On a router's head, a vertical ball screw hangs from this part and passes it up to 5000 N, up or down. Measure from the screw's axis. The part sits on the top edge of an upright plate, 210 mm wide and 20 mm thick, whose middle is 37 mm behind the axis; that edge has M8 threads 36 and 92 mm to either side and holes for 6 mm dowels at 76 mm. The bearing pair, 20 x 42 x 24 mm, is clamped by a retainer with four M4 screws on a 51 mm circle and must stand 0.6 mm proud. A motor plate is held by M6 screws 62 mm to either side, 2 mm in front and 30 mm behind. Two M4 rubber buffers hang below, 70 mm to either side and 20 mm in front. A cover passes 31.5 mm in front. 120 are needed a year.

The screw pulls 37 mm in front of the fixing, so this is a short, thick bracket. It is milled from 6061 bar, 210 x 78 x 28 mm.

With 5000 N upward it pries about its rear edge: 5000 x 47/10 = 23.5 kN over four M8 screws, or 5.9 kN each, well below what an M8 is tightened to. Their heads are sunk 9 mm and stay below the top face; the motor plate slides between the inner and the outer ones.

The bearing seat is bored 23.4 mm deep from the top. The 24 mm pair then stands 0.6 mm out and the retainer really clamps it. Below remains a 4.6 mm lip with a 35 mm hole, which carries the outer ring.

Two reamed holes grip the 6 mm dowels, so the screw comes back into line after a repair. The front edge is 31 mm ahead of the axis, which leaves 10 mm of wall round the bearing.

CAD program (CadQuery, mm):

```python
"""Top plate. The screw's axis stands at x = 0, y = -94; the front faces -y, and the underside lies at z = 378."""

import math
import cadquery as cq

ALU = 20  # tooling plate
PITCH = {3: 0.5, 4: 0.7, 5: 0.8, 6: 1, 8: 1.25, 10: 1.5, 12: 1.75}
TAP_DRILL = {3: 2.5, 4: 3.3, 5: 4.2, 6: 5, 8: 6.8, 10: 8.5, 12: 10.2}
CLEAR = {3: 3.4, 4: 4.5, 5: 5.5, 6: 6.6, 8: 9, 10: 11, 12: 13.5}
COUNTERBORE = {4: 7.5, 5: 9.5, 6: 11, 8: 14.5}
LEAD_IN = 0.5
SMALL_DOWEL, DOWEL_FIT = (6, 20), (-0.02, 0.03)  # ISO 2338: across, long; the reamed hole that grips it, and the one that slips over it
PIN_TIGHT = SMALL_DOWEL[0] + DOWEL_FIT[0]
NIP = 0.6  # a clamped bearing stands so far out of its seat, which is more than its width can fall short
GUIDE = {25: (23, 22, 16.6, 7, 11, 9, 40, 5.5, 48, 84, 58, 35, 35, 6, 8), 20: (20, 17.5, 14.6, 6, 9.5, 8.5, 30, 4.6, 44, 77.5, 50.5, 36, 32, 5, 6)}
B6004 = (20, 42, 12, 27)
SEAT_T = 7
HEAD_W = 210
HEAD_HIGH = 378
CARRIAGE_BACK = -SEAT_T - GUIDE[25][6]
CARRIAGE_FACE = CARRIAGE_BACK - ALU
RISER_T = 34
SLIDE_BACK = CARRIAGE_FACE - GUIDE[20][6] - RISER_T
SCREW_Y = CARRIAGE_FACE - 27
Z_RAIL_X = 70
EDGE_SCREWS_X = (-92, -36, 36, 92)
TOP_T = 28
TOP_FRONT = -125
THRUST_LIP = 35
RETAINER_PCD = 51
TOP_Z = HEAD_HIGH + TOP_T
MOTOR_PLATE_SCREWS = [(x, y) for x in (-62, 62) for y in (-96, -64)]
SCREW_Z = (-116, TOP_Z + NIP - 2 * B6004[2])
HIGH_BUFFERS = [(s * Z_RAIL_X, SLIDE_BACK + RISER_T / 2) for s in (-1, 1)]
TOP_PINS = [(x, CARRIAGE_BACK - ALU / 2) for x in (-76, 76)]


def ring(pcd, at=(0, 0)):
    half = pcd / math.sqrt(2) / 2
    return [(at[0] + x, at[1] + y) for x in (-half, half) for y in (-half, half)]


def tapped(work, points, m, depth):
    """Blind threads, drilled three pitches deeper."""
    return work.pushPoints(points).cboreHole(TAP_DRILL[m], m, depth, depth + 3 * PITCH[m])


plate = cq.Workplane("XY", origin=(0, TOP_FRONT, HEAD_HIGH)).box(
    HEAD_W, CARRIAGE_BACK - TOP_FRONT, TOP_T, centered=(True, False, False)
)

# bearing seat with a lead-in, and the lip under it
plate = (
    plate.faces(">Z")
    .workplane(origin=(0, 0, TOP_Z))
    .pushPoints([(0, SCREW_Y)])
    .cboreHole(THRUST_LIP, B6004[1], TOP_Z - SCREW_Z[1])
    .faces(">Z")
    .edges("%CIRCLE")
    .chamfer(LEAD_IN)
)

# holes from the top
top = plate.faces(">Z").workplane(origin=(0, 0, TOP_Z))
plate = tapped(top, ring(RETAINER_PCD, (0, SCREW_Y)), 4, 9)
plate = tapped(plate, MOTOR_PLATE_SCREWS, 6, 14)
plate = (
    plate.pushPoints([(x, CARRIAGE_BACK - ALU / 2) for x in EDGE_SCREWS_X])
    .cboreHole(CLEAR[8], COUNTERBORE[8], 9)
    .pushPoints(TOP_PINS)
    .hole(PIN_TIGHT)
)

# buffer threads from the underside, where the workplane's y runs to the front
underside = plate.faces("<Z").workplane(origin=(0, 0, HEAD_HIGH))
plate = tapped(underside, [(x, -y) for x, y in HIGH_BUFFERS], 4, 12)

result = plate
```
